Rear wall of a welded gear housing; 30 a year. Datum: spindle axis, seen from outside, angles from the right, anticlockwise.

- Side walls' inner faces at ±154, foot at −301.5, lid at +168 on two M5 screws at ±80.
- Spindle bearing's cartridge: 160 spigot, 200 flange, six M8 on 180. Load about 4.5 kN.
- Drive shaft 225 from the axis at 252°: bearing 42 across, 5 mm of it in this wall, 36 clear behind. Its cover: four M6 on 64, at 45°.
- Gearbox bracket: two M6, 30 apart, 78 above that shaft.
- Two bar feet at radius 150, 42° and 214°: two M8 each, 46 apart, square to the radius.
- Two pillars, M8, radius 156, 85° and 145°.
- Sensor, M12 × 1, radius 132, 8°.
- Both bores must stay true after welding.

Two shafts run in this wall and must stay parallel, yet it is welded on three sides. So it is laser-cut from 12 mm S235 with stock left in the bores, and bored and faced from outside once the housing is welded.

The outline, 308 × 469.5 mm, fills the space between sides, foot and lid. The main bore is 160 mm. Round it a seat of 204 mm is faced 1.5 mm deep, so the 200 mm flange lies on cut metal.

The 10.5 mm left is ample. The metal beside the bore, 74 mm at each side, carries 4500 / (2 × 74 × 10.5) = 3 MPa.

The drive shaft's bore is 36 mm, with a 42 mm seat 5 mm deep cut from outside. The shoulder behind it stops the bearing.

All threads for outside parts go straight through. Only the two lid threads, in the top edge, are blind.

CAD program (build123d, mm):

```python
"""Headstock rear plate."""

import math
from typing import NamedTuple
from build123d import *

NY = (0, -1, 0)
PZ = (0, 0, 1)
NZ = (0, 0, -1)
COARSE = {3: 0.5, 4: 0.7, 5: 0.8, 6: 1, 8: 1.25, 10: 1.5, 12: 1.75}  # ISO 261 pitches
CLEAR = {3: 3.4, 4: 4.5, 5: 5.5, 6: 6.6, 8: 9, 10: 11, 12: 13.5}  # ISO 273 medium
SINK = {3: 6.5, 4: 8, 5: 10, 6: 11, 8: 14}  # counterbores for ISO 4762 cap screw heads


class Holes(NamedTuple):
    """Like holes: their mouths, the way they run, and their depth at full diameter."""

    d: float
    at: list
    depth: float
    way: tuple = NZ
    blind: bool = False
    thread: float = 0  # length of the thread; d is then its major diameter
    pitch: float = 0
    sink: tuple = ()  # counterbore: diameter, depth
    reamed: bool = False

    @property
    def core(self):
        return round(self.d - self.pitch, 1) if self.thread else self.d

    @property
    def counterdrilled(self):
        """The sink only clears the tap, and ends in a drill's cone."""
        return bool(self.sink) and self.sink[0] < 1.2 * self.d


def tapped(m, at, depth, way=NZ, blind=False, pitch=0, sink=()):
    pitch = pitch or COARSE[m]
    return Holes(m, at, depth + 3 * pitch * blind, way, blind, depth, pitch, sink)


def clear(m, at, depth, way=NZ, sunk=0):
    return Holes(CLEAR[m], at, depth, way, sink=(SINK[m], sunk) if sunk else ())


def polar(r, angle):
    return r * math.cos(math.radians(angle)), r * math.sin(math.radians(angle))


def circle_of(pcd, count, z, first=0):
    return [(*polar(pcd / 2, first + 360 * k / count), z) for k in range(count)]


def grid(xs, ys, zs):
    return [(x, y, z) for x in xs for y in ys for z in zs]


def both(size, about=0):
    return [about - size, about + size]


def row(pitch, count, about=0):
    return [about + pitch * (k - (count - 1) / 2) for k in range(count)]


def stepped(start, *lands, edge=0.5, bore=False):
    """A turned contour as (diameter, z) from lands (diameter, z where it ends); its outside corners are chamfered."""
    way, points = (-1 if bore else 1), []
    for k, (d, end) in enumerate(lands):
        before = way * (d - lands[k - 1][0]) if k else math.inf
        after = way * (d - lands[k + 1][0]) if k + 1 < len(lands) else math.inf
        points += [(d - 2 * way * edge, start), (d, start + edge)] if edge and before > 2 * edge else [(d, start)]
        points += [(d, end - edge), (d - 2 * way * edge, end)] if edge and after > 2 * edge else [(d, end)]
        start = end
    return points


AXIS_Z = 725  # spindle and workpiece
BEARING_OD = 42
BEARING_W = 12
BEARING_PASS = 36
NECK_SEAT = 7
NECK_PCD = 64
ARM_FOOT_HOLE, ARM_FOOT_PITCH = 78, 30  # torque arm's screws: from the gearbox axis, and apart
CARRIAGE_Z = 398
CARRIAGE_T = 11.5
HEAD_FOOT_T = 14


def at_height(points, z):
    return [(x, y, z) for x, y, *_ in points]


HEAD_W = 320
HEAD_TOP = 893
HEAD_PLATE_T = 12
HEAD_SIDE_T = 6
HEAD_Z = CARRIAGE_Z + CARRIAGE_T + HEAD_FOOT_T
HEAD_H, HEAD_PLATE_W = HEAD_TOP - HEAD_Z, HEAD_W - 2 * HEAD_SIDE_T
MODULE = 2.5
WHEEL_TEETH = 116
PINION_TEETH = 64
PINION_ANGLE = 252  # from the spindle, seen from outside
PINION_AT = polar(MODULE * (WHEEL_TEETH + PINION_TEETH) / 2, PINION_ANGLE)
INDEX_R, INDEX_ANGLE = 132, 8
CARTRIDGE_D = 160
CARTRIDGE_FLANGE = 200
CARTRIDGE_PCD = 180
FACING_D = CARTRIDGE_FLANGE + 4
FACING_DEEP = 1.5
REAR_SEAT = BEARING_W - NECK_SEAT
BAR_R = 150
BAR_ANGLES = [42, 214]
BAR_FOOT_PITCH = 46


def turned_by(points, angle):
    c, s = polar(1, angle)
    return [(x * c - y * s, x * s + y * c, z) for x, y, z in points]


BRUSH_ANGLES = row(30, 4, 115)
HOLDER_R = 98
HOLDER_H = 38
HOLDER_SCREW = 18
YOKE_T = 10
YOKE_R = HOLDER_R + HOLDER_H / 2
PILLAR_R = 156
PILLAR_ANGLES = [85, 145]
YOKE_HOLES = [clear(8, [(*polar(PILLAR_R, a), YOKE_T) for a in PILLAR_ANGLES], YOKE_T), clear(5, [p for a in BRUSH_ANGLES for p in turned_by(grid([YOKE_R], both(HOLDER_SCREW), [YOKE_T]), a)], YOKE_T)]
HEAD_COVER_SCREW_Y = [-80, 80]


def head_plate_holes(pinion):
    return [
        tapped(8, circle_of(CARTRIDGE_PCD, 6, HEAD_PLATE_T), HEAD_PLATE_T),
        tapped(6, [(x + pinion[0], y + pinion[1], z) for x, y, z in circle_of(NECK_PCD, 4, HEAD_PLATE_T, 45)], HEAD_PLATE_T),
        tapped(5, grid(HEAD_COVER_SCREW_Y, [HEAD_TOP - AXIS_Z], [HEAD_PLATE_T / 2]), 10, NY, blind=True),
    ]


REAR_PLATE_HOLES = head_plate_holes(PINION_AT) + [
    tapped(6, grid(both(ARM_FOOT_PITCH / 2, PINION_AT[0]), [PINION_AT[1] + ARM_FOOT_HOLE], [HEAD_PLATE_T]), HEAD_PLATE_T),
    tapped(8, [p for a in BAR_ANGLES for p in turned_by(grid([BAR_R], both(BAR_FOOT_PITCH / 2), [HEAD_PLATE_T]), a)] + at_height(YOKE_HOLES[0].at, HEAD_PLATE_T), HEAD_PLATE_T),
    tapped(12, [(*polar(INDEX_R, INDEX_ANGLE), HEAD_PLATE_T)], HEAD_PLATE_T, pitch=1),
]
CUT = Mode.SUBTRACT
LOW = (Align.CENTER, Align.CENTER, Align.MIN)


def rods(d, starts, way, length, mode=Mode.ADD):
    with Locations(*[Plane(start, z_dir=way) for start in starts]):
        Cylinder(d / 2, length, align=LOW, mode=mode)


def disc(d, z0, z1, at=(0, 0), mode=Mode.ADD):
    rods(d, [(*at, z0)], PZ, z1 - z0, mode)


def drill(table):
    """Cuts the holes of a table: core, thread at its major diameter, drill point and counterbore."""
    for holes in table:
        point = holes.core / 2 / math.tan(math.radians(59)) * holes.blind
        lands = [land for land in (holes.sink, (holes.d, holes.thread) if holes.thread else ()) if land]
        if not lands or lands[-1][1] < holes.depth:
            lands.append((holes.core, holes.depth))
        contour = [(0, 0), *stepped(0, *lands, edge=0), (0, holes.depth + point)]
        if holes.counterdrilled:
            contour[3] = (holes.d, holes.sink[1] + (holes.sink[0] - holes.d) / 2 / math.tan(math.radians(59)))
        cutter = Solid.revolve(Face(Wire.make_polygon([(d / 2, 0, z) for d, z in contour])), 360, Axis.Z)
        add([Plane(mouth, z_dir=holes.way) * cutter for mouth in holes.at], mode=CUT)


pinion = PINION_AT
seat = REAR_SEAT
holes = REAR_PLATE_HOLES

with BuildPart() as wall:
    with BuildSketch():
        with Locations((0, HEAD_Z - AXIS_Z)):
            Rectangle(HEAD_PLATE_W, HEAD_H, align=(Align.CENTER, Align.MIN))
        Circle(CARTRIDGE_D / 2, mode=CUT)
        with Locations(pinion):
            Circle(BEARING_PASS / 2, mode=CUT)
    extrude(amount=HEAD_PLATE_T)
    disc(BEARING_OD, HEAD_PLATE_T - seat, HEAD_PLATE_T, pinion, CUT)
    disc(FACING_D, HEAD_PLATE_T - FACING_DEEP, HEAD_PLATE_T, mode=CUT)
    drill(holes)

result = wall.part
```
